Spent air from a diaphragm pump leaves through a felt-lined muffler that points forwards and down; this part is its outer sleeve, which backs the felt and lets the air out all round. Measured along the axis from the floor of the neck cap's socket, the floor of the end cap's socket lies at 146 mm; both sockets are 7 mm deep, 78.2 mm across at the floor and 79 mm at the mouth, and two tie rods inside the felt pull the caps onto the sleeve's ends. The felt is 3 mm thick and lies against the sleeve's inside, which must pass 3.5 m³/min of free air, hold 8.4 bar should the felt clog, and stand damp exhaust and some splashes of acid, in a mid-priced pump built 5,000 times a year.

The sleeve is spacer, felt cage and air outlet in one, so I roll it from perforated sheet: DC01 steel, 0.6 mm thick, punched flat and then seam welded. At 78 mm outside it has 0.1 mm a side at the socket floors, and its 146 mm length sets the caps apart.

Staggered holes of 2.2 mm, 36 rows of 52, open 1,872 × 3.8 = 7,100 mm², so the air leaves at 0.058 / 0.0071 = 8 m/s on average. The holes are over three times the sheet's thickness, which spares the punches.

With the felt clogged, the diagonal webs, 2.17 mm wide, carry 0.84 × 38.4 × 3.75 / (2.17 × 0.6) = 93 MPa at a slant, equivalent to about 115 MPa with shear, against a yield of at least 140 MPa. A 9 mm strip stays unpunched, so the weld runs through whole metal.

Brass plating, 8 µm, comes after welding and so covers hole edges and seam. It slows rust; its life under acid splashes is to be tested.

CAD program (CadQuery, mm):

```python
"""Muffler shell."""

import cadquery as cq

SHELL_R = 39
SHELL_T = 0.6
SHELL_L = 146
PERF_D, PERF_AROUND, PERF_BANDS, PERF_BAND = 2.2, 54, 18, 7.5
PERF_EDGE = (SHELL_L - PERF_BANDS * PERF_BAND) / 2


def sleeve(bore, outside, length):
    return cq.Workplane("XY").circle(outside / 2).circle(bore / 2).extrude(length)


bore, step = 2 * (SHELL_R - SHELL_T), 360 / PERF_AROUND
punch = cq.Solid.makeCylinder(
    PERF_D / 2, 3 * SHELL_T, cq.Vector(-1.5 * SHELL_T, 0, 0), cq.Vector(1, 0, 0)
)

# two staggered rows of holes, which leave the seam plain
band = sleeve(bore, 2 * SHELL_R, PERF_BAND)
for row in (0, 1):
    holes = (
        cq.Workplane("XY", origin=(0, 0, PERF_BAND * (0.25 + row / 2)))
        .polarArray(SHELL_R, (1.75 - row / 2) * step, step, PERF_AROUND - 2, fill=False)
        .eachpoint(lambda loc: punch.moved(loc), True)
    )
    band = band.cut(holes)

# the bands stay separate faces along the shell
end = sleeve(bore, 2 * SHELL_R, PERF_EDGE)
bands = (
    cq.Workplane("XY")
    .pushPoints([(0, 0, PERF_EDGE + k * PERF_BAND) for k in range(PERF_BANDS)])
    .eachpoint(lambda loc: band.val().moved(loc), True)
)
shell = end.union(
    bands.add(end.translate((0, 0, SHELL_L - PERF_EDGE))), clean=False
)

result = shell
```
